Design the fixed housing of a rotary door handle. Heights are from its rear rim, radii from the shaft's axis; the grip points right at OFF and turns 90 degrees clockwise.

- Door: two 4.5 mm holes, 49.5 mm apart, at 45 and 225 degrees, for 4 x 10 mm tapping screws from behind. A 1.5 mm gasket is to be squeezed by 20%, under a 1.5 mm base plate that closes the housing.
- Hub: 19.3 mm journal, with a 17 x 1.5 mm O-ring on 17.1 mm at height 10.8. Its 22.4 mm flange faces forward at 7.9.
- Grip: 54 mm disc at 12.3. Its stop lug, centred on the direction in which the grip points, spans radii 14.5 to 18.5 and 28 degrees, down to 9.8.
- Padlock hasp: an 8 mm wide tail, opposite the grip, sweeps radii 20 to 25.5. At OFF only, it may swing in to 11.5.
- Door latch: slides on the base, top at 3.6. Its 5.4 mm spring lies loose on the base, 16.4 above the axis, from 12.5 left to 11 right of it, top at 7, and must be kept down. A pin from the left, 10 below the axis at height 4.5, must reach the latch.

The grip's end takes 150 N at 62 mm, against stop or padlock. Splashes; 20,000 a year.

This housing is bearing, end stop, padlock keeper and splash guard at once, so I mould it in one piece of PA6-GF30, with walls of about 2.3 mm and a 2.5 mm deck.

- **Stop:** an arc through the deck, 118 degrees long: 90 for the turn and 28 for the lug. The abuse load is 9.3 N m / 16.5 mm = 564 N on 4 x 2.2 mm, or 64 MPa.
- **Padlock:** a second arc lets the hasp's tail travel. An 8.4 mm notch opens inwards from it at OFF only. Cheeks 2 mm thick continue the notch below the deck and share the load.
- **Bearing:** a 19.54 mm bore squeezes the O-ring's 1.5 mm cord to 1.22 mm.
- **Water:** a rim stands 2 mm above the deck round the grip's disc, because the arcs are open. Inside, a tube keeps drips off the shaft, and its end holds the latch down.
- **Door:** 6.4 mm spigots round the screws pass the base and stop on the door 1.2 mm behind the rim, which sets the gasket's squeeze.

A slide forms the 2.6 mm release hole.

The part in FreeCAD (millimetres):

```python
"""Collar. The rear rim, from which the brief counts heights, lies at Z = 136.5; Z points forward to the grip, X right and Y up."""

import FreeCAD as App
import Part
from FreeCAD import Vector
import math

DRAFT = 0.6
WALL = 2
PLAY = 0.2
HANDLE_TURN = 90
DOOR, COLLAR_TOP, COLLAR_DECK, COLLAR_R, DISC_R = 136.5, 150.5, 148.5, 33, 27
DOOR_SCREWS = [(17.5, 17.5), (-17.5, -17.5)]
BASE_T = 1.5
SPIGOT = (6.4, 1.2)
LATCH_Z = DOOR + BASE_T + 0.05
LATCH_T = 2
LATCH_EAR = -12.5
TROUGH_END = 11
TROUGH_Y = 16.4
HUB_THRUST = 144.4
HUB_R = 9.65
HUB_FLANGE = 11.2
HASP_PIVOT = (-13, 167.5)
HASP_LIFT = 25
TAIL_W = 8
TAIL_LEAN = 21
STOP_R, STOP_ARC = 16.5, 28
Z = Vector(0, 0, 1)


def turned(points):
    """Revolves a face through corners (x, z) or (x, z, radius); the last corner is sharp."""
    corners = [Vector(p[0], 0, p[1]) for p in points]
    edges, last = [], corners[-1]
    for i, corner in enumerate(corners):
        if len(points[i]) == 3:
            r = points[i][2]
            back = (corners[i - 1] - corner).normalize()
            ahead = (corners[i + 1] - corner).normalize()
            half = back.getAngle(ahead) / 2
            start = corner + back * (r / math.tan(half))
            end = corner + ahead * (r / math.tan(half))
            middle = corner + (back + ahead).normalize() * (r / math.sin(half) - r)
            edges.append(Part.LineSegment(last, start).toShape())
            edges.append(Part.Arc(start, middle, end).toShape())
            last = end
        else:
            edges.append(Part.LineSegment(last, corner).toShape())
            last = corner
    return Part.Face(Part.Wire(edges)).revolve(Vector(0, 0, 0), Z, 360)


def block(x0, x1, y0, y1, z, height):
    return Part.makeBox(x1 - x0, y1 - y0, height, Vector(x0, y0, z))


def sector(radius, width, start, arc, z, height):
    """A piece of a ring."""
    ring = Part.makeCylinder(radius + width / 2, height, Vector(0, 0, z), Z, arc)
    ring = ring.cut(Part.makeCylinder(radius - width / 2, height, Vector(0, 0, z)))
    return ring.rotated(Vector(0, 0, 0), Z, start)


def drafted_disc(x, y, radius, z, height, angle=DRAFT):
    """A cone that narrows away from the level z, up or down."""
    inset = abs(height) * math.tan(math.radians(angle))
    return Part.makeCone(radius, radius - inset, abs(height), Vector(x, y, z), Vector(0, 0, math.copysign(1, height)))


def drafted_block(x0, x1, y0, y1, z, height, angle=DRAFT):
    """A block that narrows away from the level z, up or down."""
    wires = []
    for level, d in ((z, 0), (z + height, abs(height) * math.tan(math.radians(angle)))):
        wires.append(Part.makePolygon([
            Vector(x0 + d, y0 + d, level), Vector(x1 - d, y0 + d, level),
            Vector(x1 - d, y1 - d, level), Vector(x0 + d, y1 - d, level),
            Vector(x0 + d, y0 + d, level)]))
    return Part.makeLoft(wires, True, True)


LOCK_SPRING = (5.4, 0.6, TROUGH_END - LATCH_EAR)


def tail_x(z, lift=0):
    """Where the inner face of the hasp's tail crosses the level z."""
    lean = math.radians(TAIL_LEAN - lift)
    return HASP_PIVOT[0] - (HASP_PIVOT[1] - z) * math.tan(lean)


DIMPLE, TAIL_WAY = (-10, DOOR + 4.5), TAIL_W / 2 + PLAY

collar = turned([(0, DOOR), (COLLAR_R, DOOR), (COLLAR_R - 0.1, DOOR + 1.5, 4), (DISC_R + 1.9, COLLAR_TOP, 0.8), (DISC_R + 0.5, COLLAR_TOP),
                 (DISC_R + 0.4, COLLAR_DECK), (0, COLLAR_DECK)])
# a pin pushed in here slides the latch and frees the door at ON
collar = collar.cut(Part.makeCylinder(1.3, 10, Vector(-26, *DIMPLE), Vector(-1, 0, 0)))

under = COLLAR_DECK - 2.5
collar = collar.cut(turned([(0, DOOR), (COLLAR_R - 2.3, DOOR), (DISC_R + 0.9, under, 1), (0, under)]))

# a tube that keeps drips off the shaft and the latch on its base, with cheeks for the hasp's tail
height = LATCH_Z + LATCH_T + 0.25 - under
tube = drafted_disc(0, 0, HUB_FLANGE + 2.2, under, height)
tube = tube.fuse(drafted_block(-19, 0, -TAIL_WAY - WALL, TAIL_WAY + WALL, under, height))
tube = tube.cut(drafted_disc(0, 0, HUB_FLANGE + 0.4, under, height, -DRAFT))
tube = tube.cut(drafted_block(-20, 0, -TAIL_WAY, TAIL_WAY, under, height, -DRAFT))
collar = collar.fuse(tube).removeSplitter()

# rib over the lock spring
rib = drafted_block(-9, TROUGH_END - 1, TROUGH_Y - 0.8, TROUGH_Y + 0.8, under, LATCH_Z + LOCK_SPRING[0] + 0.3 - under)
collar = collar.fuse(rib).removeSplitter()

for x, y in DOOR_SCREWS:
    # bosses for the door screws
    collar = collar.fuse(drafted_disc(x, y, 4.6, under, DOOR + BASE_T - under))
    # spigots that set the base and stop the gasket's squeeze at 20 %
    collar = collar.fuse(drafted_disc(x, y, SPIGOT[0] / 2, DOOR + BASE_T, -BASE_T - SPIGOT[1]))
    collar = collar.cut(drafted_disc(x, y, 1.65, DOOR - SPIGOT[1], 11.5))
collar = collar.removeSplitter()

thrust = HUB_THRUST + 0.2
ring = Part.makeCylinder(HUB_FLANGE + 1, under - thrust, Vector(0, 0, thrust))
ring = ring.cut(block(-20, 0, -TAIL_WAY - 0.1, TAIL_WAY + 0.1, thrust, under - thrust))
collar = collar.fuse(ring).removeSplitter()

# bearing, with a lead-in for the O-ring
collar = collar.cut(Part.makeCylinder(HUB_R + 0.12, 6, Vector(0, 0, under - 3)))
collar = collar.cut(Part.makeCone(HUB_R + 0.12, HUB_R + 0.42, 0.3, Vector(0, 0, COLLAR_DECK - 0.3)))

# quarter-turn stop
collar = collar.cut(sector(STOP_R, 4.6, -HANDLE_TURN - STOP_ARC / 2, HANDLE_TURN + STOP_ARC, under, 2.5))

# the tail's arc, and the notch that lets it swing in at OFF only
arc = sector(2.7 - tail_x(COLLAR_DECK), 6, 180 - HANDLE_TURN - STOP_ARC / 2, HANDLE_TURN + STOP_ARC, under, 2.5)
notch = block(tail_x(under), tail_x(under, HASP_LIFT) + PLAY, -TAIL_WAY, TAIL_WAY, under, 2.5)
collar = collar.cut(arc.fuse(notch))

result = collar.removeSplitter()
Part.show(result)
```
